- Encloses a zoom camera on a small mast and carries a second camera's drive on its right.
- Datum: centre of the mast's flat top. Left and right are as seen from in front.
- Mast: M3 screws from below, 15 left and 4 right, 6 ahead and behind.
- Camera: 42 wide, 44 high, 84 long, front face 59.5 ahead. Lens 40 across, standing 6.5 out from that face, 16.5 left, 31 up. M2 threads underneath, 15 each side of the lens, 40 ahead and 22 behind.
- Right face, 13 right: M5 pivot 39 ahead, 32 up; servo bracket on M3 screws 1 ahead, 12 and 51 up. A belt pulls pivot and bracket together with up to 190 N.
- Belt guard: M3 screws from above, 8.5 right, 48 and 19 ahead, at 58 up.
- Lamp strip 54 x 14 under the lens, facing forward. Its two 1.5 mm wires come from the camera's back.
- A rear lid ends 40 behind.
- Drips, dust. 100 a year.

Threads on four faces, a lamp ledge and a deep pocket in one body suit nylon powder printing, which needs no mould.

The camera slides in from behind, so the front stays whole except for a 41 mm lens opening inside a raised 51 mm bezel. Most walls are 2.5 mm. The right one is 8 mm, because it takes the belt's pull through a 7 mm long M5 insert and two M3 inserts. It also gives the guard's screws their depth.

The floor is 4 mm, and the camera is screwed down through it. A 5 mm pad underneath stands on the mast and holds four inserts. On the left, 6 mm is left beside the camera, where thickened corners take the lid's screws. The lamp's wires go down behind the camera, through a 3.6 mm hole in the floor.

Outside it is 59 x 53 mm, and 101.5 mm long without lid and bezel.

Neutral-cure silicone keeps out drips and dust. Without it, a 0.5 mm gap is open all round the lens, the lamp's wires fill only a third of their hole, and the lid's joint has no gasket. When the camera is fitted, one bead is laid round the lens from in front, one round the wires in their hole, and one all round the housing's rear edge just before the lid is screwed on. To take the camera out again, the beads are cut, and fresh ones are laid afterwards.

The model, in CadQuery:

```python
"""Zoom housing. The origin lies 71 below the brief's datum; ahead is -y, right is +x."""

import cadquery as cq

SIDES = (-1, 1)
MAST_R = 12
MAST_TOP = 71
HEAD_SCREWS = [(x, y) for x in (-15, 4) for y in (-6, 6)]
ZOOM_X, ZOOM_Y, ZOOM_Z, ZOOM_WALL, ZOOM_LID_T = (-46, 13), (-64, 40), (76, 129), 2.5, 2.5
LENS_X, LENS_Z, BEZEL_D, LENS_D = -16.5, 102, 51, 40
BLOCK, BLOCK_SCREWS = (42, 84, 44), [(LENS_X + s * 15, y) for s in SIDES for y in (-40, 22)]
LID_SCREWS = [(x, z) for x in (ZOOM_X[0] + 4, ZOOM_X[1] - 4) for z in (ZOOM_Z[0] + 4, ZOOM_Z[1] - 4)]
GUARD_SCREWS = [(8.5, -48), (8.5, -19)]
WIDE_Y = -39
WIDE_Z = 103
BRACKET_SCREWS = [(-1, 83), (-1, 122)]
LAMP_LEAD_AT = (-34, 31)
LEDGE_H = 14.5
LAMP_X = (-15, 50.5)


def block(x, y, z):
    """A box from x[0] to x[1], y[0] to y[1] and z[0] to z[1]."""
    return cq.Workplane("XY", origin=(x[0], y[0], z[0])).box(x[1] - x[0], y[1] - y[0], z[1] - z[0], centered=False)


back = ZOOM_Y[1] - ZOOM_LID_T
room = (ZOOM_X[0] + ZOOM_WALL, LENS_X + BLOCK[0] / 2 + 0.5), (LENS_Z - BLOCK[2] / 2, ZOOM_Z[1] - ZOOM_WALL)

floor = cq.Workplane("XY", origin=(0, 0, ZOOM_Z[0]))
top = cq.Workplane("XY", origin=(0, 0, ZOOM_Z[1]))
right = cq.Workplane("YZ", origin=(ZOOM_X[1], 0, 0))
rear = cq.Workplane("XZ", origin=(0, back, 0))

bezel = (
    cq.Workplane("XY", origin=(LENS_X, ZOOM_Y[0], LENS_Z))
    .polyline([
        (LENS_D / 2, 0), (BEZEL_D / 2, 0), (BEZEL_D / 2, -4),
        (BEZEL_D / 2 - 3, -4), (LENS_D / 2 + 1, -0.5), (LENS_D / 2, -0.5),
    ])
    .close()
    .revolve(360, (0, 0), (0, 1))
)
bezel = bezel.faces("<Y").edges(cq.selectors.RadiusNthSelector(1)).fillet(1.5)
bezel = bezel.faces("<Y").edges(cq.selectors.RadiusNthSelector(0)).fillet(1)

# the pad that stands on the mast
mast_pad = block((-23, 10), (-MAST_R, MAST_R), (MAST_TOP, ZOOM_Z[0])).edges("|Z").fillet(2)

# the lamp's ledge
lamp_x = (LAMP_X[0] - 17.5, LAMP_X[0] + 17.5)
ledge = block(lamp_x, (ZOOM_Y[0] + 4, ZOOM_Y[0] + 7), (ZOOM_Z[0] - LEDGE_H, ZOOM_Z[0])).union(
    block(lamp_x, (ZOOM_Y[0] + 1, ZOOM_Y[0] + 4), (ZOOM_Z[0] - LEDGE_H, ZOOM_Z[0] - LEDGE_H + 1.2))
)

# a shallow slot in the top
slot = block((-8.5, 0.5), (-40, -36), (ZOOM_Z[1] - 1.2, ZOOM_Z[1])).edges("|Z").fillet(0.8)

housing = (
    block(ZOOM_X, (ZOOM_Y[0], back), ZOOM_Z)
    .edges("|Y and <X").fillet(2.5)
    .copyWorkplane(rear)
    .polyline([
        (room[0][0], room[1][0] + 6), (room[0][0] + 5.5, room[1][0] + 3),
        (room[0][0] + 5.5, room[1][0]), (room[0][1], room[1][0]),
        (room[0][1], room[1][1]), (room[0][0] + 5.5, room[1][1]),
        (room[0][0] + 5.5, room[1][1] - 5), (room[0][0], room[1][1] - 8),
    ])
    .close()
    .cutBlind(back - ZOOM_Y[0] - ZOOM_WALL)
    .union(bezel)
    # silicone fills the gap round the lens
    .copyWorkplane(cq.Workplane("XZ", origin=(LENS_X, ZOOM_Y[0] - 5, LENS_Z)))
    .circle((LENS_D + 1) / 2).cutBlind(-5 - ZOOM_WALL)
    .union(mast_pad)
    .union(ledge)
    .cut(slot)
)

# holes for inserts, screws and, last, the lamp's wires
housing = (
    housing
    .copyWorkplane(cq.Workplane("XY", origin=(0, 0, MAST_TOP)))
    .pushPoints(HEAD_SCREWS).circle(4 / 2).cutBlind(7.5)
    .copyWorkplane(top).pushPoints(GUARD_SCREWS).circle(4 / 2).cutBlind(-6)
    .copyWorkplane(right).pushPoints(BRACKET_SCREWS).circle(4 / 2).cutBlind(-6)
    .copyWorkplane(right).pushPoints([(WIDE_Y, WIDE_Z)]).circle(6 / 2).cutBlind(room[0][1] - ZOOM_X[1])
    .copyWorkplane(floor).pushPoints(BLOCK_SCREWS).circle(2.4 / 2).cutBlind(room[1][0] - ZOOM_Z[0])
    .copyWorkplane(rear).pushPoints(LID_SCREWS).circle(1.8 / 2).cutBlind(9)
    # silicone fills it round the wires
    .copyWorkplane(floor).pushPoints([LAMP_LEAD_AT]).circle(3.6 / 2).cutBlind(room[1][0] - ZOOM_Z[0])
)

result = housing
```
